This part carries a robot hand on top of its forearm and lets it bend 70 degrees forward and back. 100 a year, indoors, without lubrication.

Datum: centre of the bending axis, x along it, y to the back, z up.

- The hand hangs on a steel block 11 mm wide, with a 4 mm hardened pin 20 mm long pressed through it along x. The pin turns in this part.
- Below is a plate, its seat at z = -21, with holes for M3 screws from underneath at x = ±4, y = -13 and -5.
- A lug of the hand, 10 mm wide, has its front face at y = -8.55. It must meet a stop at 72 degrees forward.
- A second lug reaches y = 11.55 and swings down behind.
- Control cables rise through the plate's level behind y = 1.5.
- Load: 1,100 N up or down, with an 18 N m couple that tips the pin sideways.

A pin borne on both sides of the block calls for a fork. Its ears stand 11.2 mm apart, for 0.1 mm of play a side. Each is 4 mm thick and holds a dry composite bush, 4 x 5.5 x 4.

The bushes' middles are 15.2 mm apart, so the couple gives 18 / 0.0152 = 1,184 N. With half the direct load, one ear takes 1,734 N. Its 5 mm radius leaves (10 - 5.5) x 4 = 18 mm² beside the bore, or 96 MPa. That suits 7075, milled from solid and anodised.

The foot stands between y = -17 and -1 and the fork leans back from it. This leaves the rear free for the second lug and the cables.

The stop is the edge of a shelf 6.2 mm under the axis. The front lug's face reaches it at 72 degrees when the edge lies at (-8.55 + 6.2 sin 72) / cos 72 = -8.6 mm. Behind that edge the slot drops to 8.6 mm under the axis.

The part in CadQuery (millimetres):

```python
"""Wrist support."""

import math
import cadquery as cq

LEAD_IN = 0.3
YAW_PLAY = 0.05
YAW_BUSH = (5, 7, 5, 10, 1)  # bore, outside, length, flange across and thick
CROSS_W = 11
CROSS_Y = (-3.5, 5.5)
YAW_EAR_T = (4, 5)
PITCH_STOP, SHELF_Z = 72, -6.2  # bent so far forward, the front ear meets the edge of a shelf in the support
WRIST_EAR_R, WRIST_EAR_T, SIDE_PLAY = 5, 4, 0.1
SUPPORT_FOOT, SUPPORT_KNEE, SUPPORT_SLOT_Z = (-17, -1), -14.5, -8.6
SUPPORT_W = CROSS_W + 2 * (SIDE_PLAY + WRIST_EAR_T)
SUPPORT_SCREWS = [(x, y) for x in (-4, 4) for y in (-13, -5)]
WRAPPED_BUSH_OD = 5.5
TOP_PLATE_Z = (-28.5, -20.5)
SUPPORT_SEAT = 0.5


def sin(degrees):
    return math.sin(math.radians(degrees))


def cos(degrees):
    return math.cos(math.radians(degrees))


def tan(degrees):
    return math.tan(math.radians(degrees))


PITCH = {1.6: 0.35, 2: 0.4, 2.5: 0.45, 3: 0.5, 4: 0.7, 6: 1}


def tapped(d, depth):
    """The solid that a blind tapped hole takes away, up from the origin. It is drilled on past its depth and ends in the drill's point."""
    r, core = d / 2, (d - PITCH[d]) / 2
    drill_depth = depth + 1.5 * PITCH[d] + 0.1
    outline = [(0, 0), (r, 0), (r, depth), (core, depth), (core, drill_depth), (0, drill_depth + core * tan(31))]
    return cq.Workplane("XZ").polyline(outline).close().revolve(360, (0, 0, 0), (0, 1, 0))


def tangent(point, centre, r, side):
    """Where a line from the point touches the circle, on its left (1) or right (-1)."""
    dx, dy = point[0] - centre[0], point[1] - centre[1]
    angle = math.atan2(dy, dx) - side * math.acos(r / math.hypot(dx, dy))
    return centre[0] + r * math.cos(angle), centre[1] + r * math.sin(angle)


YAW_EAR_Y = [sorted(face + way * (YAW_PLAY + YAW_BUSH[4] + t) for t in (0, thick)) for face, way, thick in zip(CROSS_Y, (-1, 1), YAW_EAR_T)]  # front and rear ear, from and to
SUPPORT_BASE = TOP_PLATE_Z[1] - SUPPORT_SEAT
SHELF_Y = (YAW_EAR_Y[0][0] - SHELF_Z * sin(PITCH_STOP)) / cos(PITCH_STOP)

front, rear = ((y, SUPPORT_KNEE) for y in SUPPORT_FOOT)
half = CROSS_W / 2 + SIDE_PLAY

# The side profile, with a rounded knee at the rear
part = (
    cq.Workplane("YZ")
    .moveTo(front[0], SUPPORT_BASE)
    .lineTo(rear[0], SUPPORT_BASE)
    .lineTo(*rear)
    .lineTo(*tangent(rear, (0, 0), WRIST_EAR_R, -1))
    .threePointArc((0, WRIST_EAR_R), tangent(front, (0, 0), WRIST_EAR_R, 1))
    .lineTo(*front)
    .close()
    .extrude(SUPPORT_W / 2, both=True)
    .edges("|X")
    .edges(cq.selectors.NearestToPointSelector((0, *rear)))
    .fillet(4.5)
)

# The pitch bore, with a lead-in at both mouths
bore = cq.Workplane("YZ").circle(WRAPPED_BUSH_OD / 2).extrude(SUPPORT_W, both=True)
part = (
    part.cut(bore)
    .faces("<X or >X")
    .edges(cq.selectors.RadiusNthSelector(0))
    .chamfer(LEAD_IN)
)

# The gap between the ears, down to the shelf, and the deeper slot behind the shelf's edge
gap = cq.Workplane("XY", origin=(0, 0, SHELF_Z)).box(2 * half, 60, 30, centered=(True, True, False))
slot = (
    cq.Workplane("XY", origin=(0, SHELF_Y, SUPPORT_SLOT_Z))
    .box(2 * half, 30, 30, centered=(True, False, False))
    .edges("|Y and <Z")
    .fillet(2.1)
)
part = part.cut(gap).cut(slot)

# The screw holes in the foot
screw_hole = tapped(3, 5.8)
for x, y in SUPPORT_SCREWS:
    part = part.cut(screw_hole.translate((x, y, SUPPORT_BASE)))

result = part
```
